After each inspection a gauge is closed with a seal wire, which must run through one eye on the case and one on the bezel, so that the bezel cannot come off with the wire whole. Both eyes sit on round steel walls, 158.4 and 160 mm in diameter, in line with each other and 12 mm apart along the gauge's axis; the wire is up to 0.8 mm thick and runs parallel to that axis. A screw head of 5.6 mm diameter lies 8.4 mm to one side of the bezel's eye. The eyes feel no more than a tug on the wire, indoors, and two per gauge make 20,000 a year.

One shape serves both walls: over a 5 mm span their curve rises only 2.5² / 160 = 0.04 mm, so a lug with straight feet fits either.

The lug is a small bridge, blanked and bent from 0.6 mm DC01 steel. It welds to the steel walls and is painted with them. It is 5 mm long, 3.5 mm wide and 1.7 mm high, with two 90° bends of 0.5 mm inside radius.

The opening beneath is 3.8 mm wide and 1.1 mm high, enough for the 0.8 mm wire. The bridge spans round the wall, so the opening faces along the gauge's axis and the wire runs from one lug to the other with only a small step onto the bezel.

Its feet are the cut edges of the sheet, welded to the wall. That needs no hole in the wall, so dust stays out. At 5 mm long it also leaves about 3 mm to the screw head.

The part in CadQuery (millimetres):

```python
"""Seal lug."""

import cadquery as cq

SHELL_T = 0.6
LUG_W = 3.5
LUG_L = 5
LUG_H = 1.7


def seal_lug(r=0.5):
    """A bridge for the seal wire."""  # projection welded to the wall, not lanced from it
    leg = LUG_H - SHELL_T
    opening = (
        cq.Workplane("XY", origin=(0, 0, -leg))
        .box(LUG_L - 2 * SHELL_T, LUG_W, leg, centered=(True, True, False))
        .edges("|Y and >Z")
        .fillet(r)
    )
    return (
        cq.Workplane("XY", origin=(0, 0, -leg))
        .box(LUG_L, LUG_W, LUG_H, centered=(True, True, False))
        .edges("|Y and >Z")
        .fillet(r + SHELL_T)
        .cut(opening)
    )


result = seal_lug()
```
